Under the plate of a 52 g indoor quadcopter hangs its battery, in a holder that is also the landing foot. Datum: the craft's centre at the plate's underside, nose toward -y.

- Pack: 7 x 18 x 36 mm, swelling 0.7 mm in thickness. It slides in from the rear, onto a foam pad at the front, 16 mm wide and 1.5 mm thick. A rubber band round its tail pulls it forward with 9 N.
- The plate's core is a 31.5 mm square, corner forward. Four M2 screws come down 18.03 mm out on the x and y axes; their tips reach 4 mm below the plate at the sides and 3 mm at nose and tail. They need standard nuts, and no tip may touch the pack.
- A 10 mm square receiver is taped at the centre, level with the plate's underside. It stands up into an 18 mm square window in the plate, also corner forward.
- A T aerial lies across the front: 21 mm span, arms 1.5 mm thick, body 10 mm long.
- Loads: 20 N pushing the pack home, 40 N from it sideways.
- 500 a year; the shop's printers take rigid filament only.

A rigid print cannot stretch round a swelling pouch, so the holder is a box with room. It is 18.6 mm wide and 8 mm high inside, which leaves 1 mm above a new pack. Rails along both walls guide the pack, and the rear edges are chamfered to lead it in. Hooks on the walls take the band.

The walls are 1.5 mm PETG. Pushing the pack home with 20 N bends the 9.2 mm high front wall over 18.6 mm: 53 N mm / 3.5 mm³ = 15 MPa. The 40 N sideways load works across the layers and needs a test.

A 1 mm flange under the plate takes all four nuts. The nose and tail nuts slide in from inside, past two nubs 3.8 mm apart that keep them there, and a 0.5 mm floor shuts the screw tips off from the pack. Ribs carry the side nuts' pull into the walls. Two ears clip the aerial through 1.1 mm mouths.

It is printed on the face that meets the plate, so the floor, the upper rails, the middle of the front wall, the hooks and the ears stand on supports.

CAD program (build123d, mm):

```python
"""Battery holder. z = 0 is the top face of the plate, here called the frame: 2 mm above the brief's datum."""

from math import sqrt
from build123d import *

FRAME_T = 2
STACK = 25.5
STACK_TURN = 45
STACK_R = STACK / sqrt(2)
CORNER_R = 3
CORE = STACK + 2 * CORNER_R
M2_PRINT_D = 2.3
NUT_AF = 4
CELL_T = 7
CELL_W = 18
CELL_SWELL = 0.7  # free above the pouch, besides its play: a tenth of its thickness
HOLDER_RIM_H, HOLDER_INSET = 4, 0.3
HOLDER_WALL, HOLDER_FLOOR, CELL_PLAY = 1.5, 1.2, 0.3
HOLDER_W = CELL_W + 2 * CELL_PLAY + 2 * HOLDER_WALL
HOLDER_FRONT, HOLDER_BACK, HOLDER_SHOULDER = -14.9, 11, -10.8
FLANGE_T, FLANGE_W = 1, 2.4  # lies under the frame's edge, and is the roof of all four nuts
FLANGE_RIB_Y, FLANGE_RIB_T, FLANGE_RIB_END = 3.7, 1.2, 17.4  # carry the side nuts' pull to the walls
GUIDE_W, GUIDE_T, STRAP_W, LEAD_IN = 3, 0.8, 4, 0.5  # rails along each wall guide the cell above and below; a strap closes each end of the floor
NUT_SLOT_W, NUT_NUB_D, NUT_NUB_GAP = NUT_AF + 0.1, 1.2, 3.8  # two nubs keep each end nut in its slot
NUT_SLOT_H, TIP_FLOOR, SHELF_T, SHELF_W = 1.9, 0.5, 1, 12
CELL_TOP = -FRAME_T - HOLDER_RIM_H - CELL_PLAY - CELL_SWELL
FRAME_Z = -CELL_TOP + CELL_T + HOLDER_FLOOR  # the frame's top face above the floor
BAND_H = CELL_TOP - 4.5
HOOK_Y, HOOK_L, HOOK_T, HOOK_OUT, HOOK_LIP = -2, 5, 1.6, 1.4, 1.2  # holds the band on each wall
EAR_W = 3.6
EAR = [(HOLDER_FRONT, -8.6), (-18, -8.6), (-18.8, -9.4), (-18.8, -11.2), (-15.6, -FRAME_Z), (HOLDER_FRONT, -FRAME_Z)]  # y, height
T_Y, T_H = -16.8, -10.3
T_ARM_D = 1.5
T_MOUTH = 1.1
ON_BASE = (Align.CENTER, Align.CENTER, Align.MIN)
HANGING = (Align.CENTER, Align.CENTER, Align.MAX)

inner, rim, under = CELL_W / 2 + CELL_PLAY, CORE - 2 * HOLDER_INSET, -FRAME_T - HOLDER_RIM_H
corner, middle, length = CORNER_R - HOLDER_INSET, (HOLDER_FRONT + HOLDER_BACK) / 2, HOLDER_BACK - HOLDER_FRONT
with BuildPart() as holder:
    with BuildSketch(Plane.XY.offset(-FRAME_T)):  # flange
        RectangleRounded(rim, rim, corner, rotation=STACK_TURN)
        with BuildSketch(mode=Mode.SUBTRACT):
            Rectangle(rim - 2 * FLANGE_W, rim - 2 * FLANGE_W, rotation=STACK_TURN)
            Rectangle(2 * inner, -2 * (HOLDER_FRONT + HOLDER_WALL), mode=Mode.INTERSECT)
    extrude(amount=-FLANGE_T)
    with BuildSketch(Plane.XY.offset(-FRAME_T)):  # rim, with a boss at each end
        RectangleRounded(rim, rim, corner, rotation=STACK_TURN)
        RectangleRounded(rim - 2 * HOLDER_WALL, rim - 2 * HOLDER_WALL, 2, rotation=STACK_TURN, mode=Mode.SUBTRACT)
        Rectangle(HOLDER_W, 2 * CORE, mode=Mode.INTERSECT)
        with PolarLocations(STACK_R, 2, 90):
            Circle(CORNER_R)
            Rectangle(CORNER_R, 2 * CORNER_R, align=(Align.MAX, Align.CENTER))
    extrude(amount=-HOLDER_RIM_H)
    with Locations((0, 0, -FRAME_T)):
        Box(2 * inner, SHELF_W, SHELF_T, align=HANGING)  # shelf for the receiver
    with BuildSketch(Plane.YZ.offset(inner)):  # side wall
        Polygon((HOLDER_BACK, -FRAME_T), (HOLDER_SHOULDER, -FRAME_T), (HOLDER_FRONT, under), (HOLDER_FRONT, -FRAME_Z), (HOLDER_BACK, -FRAME_Z), align=None)
    extrude(amount=HOLDER_WALL, dir=(1, 0, 0))
    with Locations((inner, HOLDER_FRONT, under)):
        Box(GUIDE_W, length, GUIDE_T, align=(Align.MAX, Align.MIN, Align.MIN))  # upper rail
    with BuildSketch(Plane.YZ.offset(HOLDER_W / 2)):  # clips the aerial
        Polygon(*EAR, align=None)
    extrude(amount=EAR_W, dir=(-1, 0, 0))
    with BuildSketch(Plane.YZ.offset(HOLDER_W / 2)):  # the band's hook, and its lip
        with Locations((HOOK_Y + (HOOK_L - HOOK_T) / 2, BAND_H)):
            SlotOverall(HOOK_L, HOOK_T)
    extrude(amount=HOOK_OUT)
    with BuildSketch(Plane.YZ.offset(HOLDER_W / 2 + HOOK_OUT)):
        with Locations((HOOK_Y + (HOOK_L - HOOK_T - HOOK_LIP) / 2, BAND_H)):
            SlotOverall(HOOK_L + HOOK_LIP, HOOK_T)
    extrude(amount=HOOK_LIP)
    for side in (1, -1):
        with BuildSketch(Plane.XZ.offset(side * FLANGE_RIB_Y)):
            Polygon((HOLDER_W / 2, -FRAME_T - FLANGE_T), (FLANGE_RIB_END, -FRAME_T - FLANGE_T), (HOLDER_W / 2, under), align=None)
        extrude(amount=FLANGE_RIB_T / 2, both=True)
    mirror(about=Plane.YZ)
    with Locations((0, HOLDER_FRONT + HOLDER_WALL / 2, -FRAME_Z)):
        Box(HOLDER_W, HOLDER_WALL, FRAME_Z + under, align=ON_BASE)  # front wall
    with BuildSketch(Plane.XY.offset(-FRAME_Z)):  # floor
        with Locations((0, middle)):
            Rectangle(HOLDER_W, length)
            RectangleRounded(2 * (inner - GUIDE_W), length - 2 * STRAP_W, 3, mode=Mode.SUBTRACT)
    extrude(amount=HOLDER_FLOOR)
    chamfer(holder.edges().filter_by_position(Axis.Y, HOLDER_BACK - 0.01, HOLDER_BACK + 0.01).filter_by_position(Axis.X, -inner - 0.01, inner + 0.01)
            .filter_by_position(Axis.Z, 0.1 - FRAME_Z, under - 0.1), LEAD_IN)
    with BuildSketch(Plane.YZ):
        with Locations((T_Y, T_H)):
            Circle(T_ARM_D / 2)
            Rectangle(T_MOUTH, 3, align=(Align.CENTER, Align.MIN))
    extrude(amount=HOLDER_W, both=True, mode=Mode.SUBTRACT)
    with BuildSketch(Plane.XY.offset(-FRAME_T - FLANGE_T)):  # the end nuts are pushed in from inside; a floor shuts the screws off from the cell
        with PolarLocations(STACK_R, 2, 90):
            RegularPolygon(NUT_SLOT_W / 2, 6, major_radius=False)
            Rectangle(2 * CORNER_R, NUT_SLOT_W, align=(Align.MAX, Align.CENTER))
            with Locations(*[(-NUT_AF / 2, side * (NUT_NUB_GAP + NUT_NUB_D) / 2) for side in (1, -1)]):
                Circle(NUT_NUB_D / 2, mode=Mode.SUBTRACT)
    extrude(amount=-NUT_SLOT_H, mode=Mode.SUBTRACT)
    with Locations((0, 0, -FRAME_T)), PolarLocations(STACK_R, 4):
        Cylinder(M2_PRINT_D / 2, HOLDER_RIM_H - TIP_FLOOR, align=HANGING, mode=Mode.SUBTRACT)

result = holder.part
```
